- Job: meet an obstacle before the nose of a 3.4 kg greenhouse rover does, at up to 0.5 m/s (0.43 J).
- Datum: y forward from the rear axle, x from the centre line, z up from the underside of the chassis nose.
- Chassis: the flat underside of the nose, 46 wide, ends at y = 320. It has four 3.3 mm holes at x ±15, y 299 and 314, with thread for 2.9 mm screws above them.
- Ground: 18 below the nose's underside.
- Front tyres: at full lock they reach in to x = ±62, at y up to about 310.
- Surroundings: damp, 45 °C, ground sheet with folds.
- Five a year.

The part has to reach ahead of the nose without touching the tyres or hanging low. A 3 mm plate under the nose costs little ground clearance. It starts at y = 293 and stays 46 wide as far as the nose goes.

Beyond y = 320, where the tyres no longer reach, it widens to 110 and ends at y = 348. An obstacle therefore meets it 28 mm before the chassis. Its front corners slope back, so a glancing touch slides off. A lip 48 wide and 3 thick stands 13 above the nose's underside. It stiffens the front edge and gives an obstacle a taller face to meet.

PA12 gives under a knock where a brittle plastic would crack, and powder sintering needs no tool for five pieces. Four plain 3.3 mm holes make it quick to replace.

CAD program (OpenSCAD, mm):

```openscad
// Bumper. x and y are as in the brief; z = 0 is the plate's underside, 3 below the nose's.

$fn = 96;

CLEAR = 3.3;
BUMPER_SCREWS = [for (x = [-15, 15], y = [299, 314]) [x, y]];
BUMPER_HALF = 55;
BUMPER_Y = 348;
BUMPER_T = 3;

root = BUMPER_SCREWS[0][1] - 6;
corner_r = 5;
wall_half = 24;
wall_t = 3;
wall_top = 16;
wall_r = 6;
eps = 0.01;

// A closed outline from its right half.
function mirrored(points) = concat(
    points,
    [for (i = [len(points) - 1 : -1 : 0]) [-points[i][0], points[i][1]]]
);

// Round corners, outer and inner.
module rounded(r) {
    offset(r = -r) offset(delta = r)
        offset(r = r) offset(delta = -r)
            children();
}

module plate() {
    linear_extrude(BUMPER_T)
        rounded(corner_r)
            polygon(mirrored([
                [23, root],
                [23, BUMPER_Y - 28],
                [BUMPER_HALF, BUMPER_Y - 22],
                [BUMPER_HALF, BUMPER_Y - 10],
                [25, BUMPER_Y]
            ]));
}

module wall() {
    translate([0, BUMPER_Y, 0])
        rotate([90, 0, 0])
            linear_extrude(wall_t)
                hull() {
                    translate([-wall_half, 0])
                        square([2 * wall_half, wall_top - wall_r]);
                    for (side = [-1, 1])
                        translate([side * (wall_half - wall_r), wall_top - wall_r])
                            circle(wall_r);
                }
}

difference() {
    union() {
        plate();
        wall();
    }
    for (p = BUMPER_SCREWS)
        translate([p[0], p[1], -eps])
            cylinder(d = CLEAR, h = BUMPER_T + 2 * eps);
}
```
